Beside a slewing robot turret, this part holds up a wire reel that weighs 200 N at X −136, Y 225, Z 540, measured from the slewing axis with X forward, Y left and Z up from the pedestal. It stands against a turret lug, 52 mm wide, whose face is at Y 148 and whose top is at Z 250, with M8 threads at X −102 and −80, Z 238; an 8 mm foot plate joins it on top of the lug, from X −118 to −64 and Y 109 to 148, and the reel's carrier is held on its outer side by M5 screws at the same two X, at Z 490 and 550. A lifting eye at X −136, Y 86 needs a radius of 22.5 mm to turn, and the wire feeder on the robot's arm swings past on the post's inner side, reaching out to Y 106; 300 a year.

The reel overhangs, so the post must resist bending outward. As a flat 4 mm strip it would be weak: at the 44 mm wide neck by the lug, 200 × 0.075 = 15 N m gives about 128 MPa before the robot even moves.

I bend S235 sheet, 4 mm thick, into a channel 62 mm wide and 44 mm deep. Its section modulus is about 3,700 mm³, so the reel's weight, which also hangs 45 mm to one side, stresses it by only some 6 MPa. The flanges embrace the foot plate, which is welded in and takes the overhang off the neck.

Below Z 250 the flanges are cut away, because the insides of their bends would run into the lug's edges; only the flat web goes on down to the M8 screws. The 44 mm depth leaves 3.6 mm between the nearer flange and the turning eye, and 2 mm between the flanges' edges, at Y 108, and the passing feeder. Laser cutting makes the outline and all holes in the flat, and powder coating follows the welding.

CAD program (OpenSCAD, mm):

```openscad
// Spool post.

$fn = 96;
eps = 0.01;

CLEARANCE_M5 = 5.5;
CLEARANCE_M8 = 9;

DOME_Z = 250;
POST_X = [-122, -60];
POST_Y = 148;
POST_T = 4;
POST_R = POST_T;  // inside of the bends
POST_HOLES_X = [for (x = [-11, 11]) (POST_X[0] + POST_X[1]) / 2 + x];
POST_HOLES_Z = 238;
SPOOL_Y = [173, 276];
POST_Z = [228, 566];
POST_DEPTH = 44;  // the feeder swings past on its inner side
SPOOL_PLATE_Y = POST_Y + POST_T;
SPOOL_PLATE_HOLES_Z = [490, 550];

module block(x0, x1, y0, y1, z0, z1) {
    translate([x0, y0, z0]) cube([x1 - x0, y1 - y0, z1 - z0]);
}

// A rectangle with its two far corners rounded.
module arch(x0, x1, y0, y1, r) {
    hull() {
        translate([x0, y0]) square([x1 - x0, 1]);
        for (x = [x0 + r, x1 - r])
            translate([x, y1 - r]) circle(r);
    }
}

// The section of a sheet that is bent through right angles.
module folded() {
    front = SPOOL_PLATE_Y - POST_DEPTH;
    difference() {
        arch(POST_X[0], POST_X[1], front, SPOOL_PLATE_Y, POST_R + POST_T);
        arch(POST_X[0] + POST_T, POST_X[1] - POST_T, front - 1, POST_Y, POST_R);
    }
}

// A clearance hole through the back of the post.
module clear(x, z, d) {
    translate([x, POST_Y - eps, z])
        rotate([-90, 0, 0])
            cylinder(h = POST_T + 2 * eps, d = d);
}

difference() {
    translate([0, 0, POST_Z[0]])
        linear_extrude(POST_Z[1] - POST_Z[0])
            folded();

    // notches
    for (x = POST_X)
        block(x - 9, x + 9, 0, SPOOL_Y[0], POST_Z[0] - 1, DOME_Z);

    for (x = POST_HOLES_X) {
        clear(x, POST_HOLES_Z, CLEARANCE_M8);
        for (z = SPOOL_PLATE_HOLES_Z)
            clear(x, z, CLEARANCE_M5);
    }
}
```
